- Goes between a steel clamp bracket and the desktop, so that the bracket neither marks the desk nor slides on it.
- Datum: the axis of the pole above the bracket.
- The bracket's flat underside is 100 mm wide, with a half-round front of 50 mm radius about the axis. It stays flat to 38 mm behind the axis, where a bend begins.
- Three screw heads, 12 mm wide, sit on an 18 mm circle round the axis and stand 0.6 mm below the underside. They mustn't touch the desk.
- Clamp force: 2500 N, for years, on lacquer, laminate or wood.
- Total thickness at most 3 mm, as it adds to the clamp's height.
- 40,000 a year.

Grip and protection call for rubber. I choose EPDM sheet, 2 mm thick and self-adhesive, so it needs no other fixing. A plain outline can be cut on a steel-rule die, which costs little.

The pad covers the whole flat of the bracket: the 50 mm half circle in front and straight sides back to 38 mm. It stops there because the steel curves away. The two rear corners have a 2 mm radius.

One 35 mm hole clears all three screw heads, which reach 15 mm from the axis. A single hole is simpler than three and needs no angular alignment. The heads' 0.6 mm leaves 1.4 mm to the desk.

About 6760 mm² remains, so the clamp presses with 2500 / 6760 = 0.37 MPa.

The part in CadQuery (millimetres):

```python
"""Desk pad."""

import cadquery as cq

BRACKET_T = 5
BRACKET_R = 0.8 * BRACKET_T
CLAMP_W = 100
PAD_T = 2
LEG_Y = 42
POLE_D = 35


def d_outline(back):
    r = CLAMP_W / 2
    return (
        cq.Workplane("XY")
        .moveTo(-r, 0)
        .threePointArc((0, -r), (r, 0))
        .lineTo(r, back)
        .lineTo(-r, back)
        .close()
    )


pad = (
    d_outline(LEG_Y - BRACKET_R)
    .extrude(PAD_T)
    .edges("|Z and >Y")
    .fillet(PAD_T)
    .faces(">Z")
    .workplane(origin=(0, 0, 0))
    .hole(POLE_D)  # takes the heads of the pole's screws
)

result = pad
```
